This piece closes a cut-off corner of a drone's square deck and holds the arm's root tube there. The deck is 610 mm across, with 55 mm cut off each side at the corner, and its rims are 105 mm high channels of 2 mm aluminium that end 63 mm short of the full corner. Measured from the deck's floor, the 70 mm aluminium tube passes level at 45 mm, square to the cut. Thrust of 1,180 N at the arm's tip can load the piece with up to 6.2 kN upright, if the strut further out carries nothing. Floor, rims and tube, all aluminium, become one structure with it for good. Four per aircraft make 240 a year.

Everything round this corner is aluminium and is joined for good, so the block is 6061 and gets welded in. I saw it 105 mm long from a bevelled strip 11.3 mm thick, which makes both rim joints without any milling.

Each edge of the strip has two 8 mm bevels that meet at a right angle. One lies flush with the deck's side; the other faces the end of the rim, so the 2 mm channel butts square against solid metal.

The bore is 70.3 mm, which leaves 0.3 mm on the tube for welding. Beside it about 149 mm² of metal remains on the two sides together, so 6.2 kN makes 42 MPa, well under the 115 MPa or so that welded 6061 keeps. Tumbling breaks the edges before assembly.

The part in OpenSCAD (millimetres):

```openscad
// Corner block.

$fn = 192;

ARM_Z = 825;
DECK_CORNER = 55;
DECK_Z = 780;
DECK_H = 105;
CORNER_W = DECK_CORNER * sqrt(2);
CORNER_EDGE = 8;
WELD_GAP = 0.3;
TUBE_D = 70;
eps = 0.1;

e = CORNER_EDGE / sqrt(2);
w = CORNER_W / 2;

module corner_section() {
    polygon([[0, -w], [0, w], [-e, w + e], [-2 * e, w], [-2 * e, -w], [-e, -w - e]]);
}

difference() {
    linear_extrude(height = DECK_H)
        corner_section();
    translate([-2 * e - eps, 0, ARM_Z - DECK_Z])
        rotate([0, 90, 0])
            cylinder(d = TUBE_D + WELD_GAP, h = 2 * e + 2 * eps);
}
```
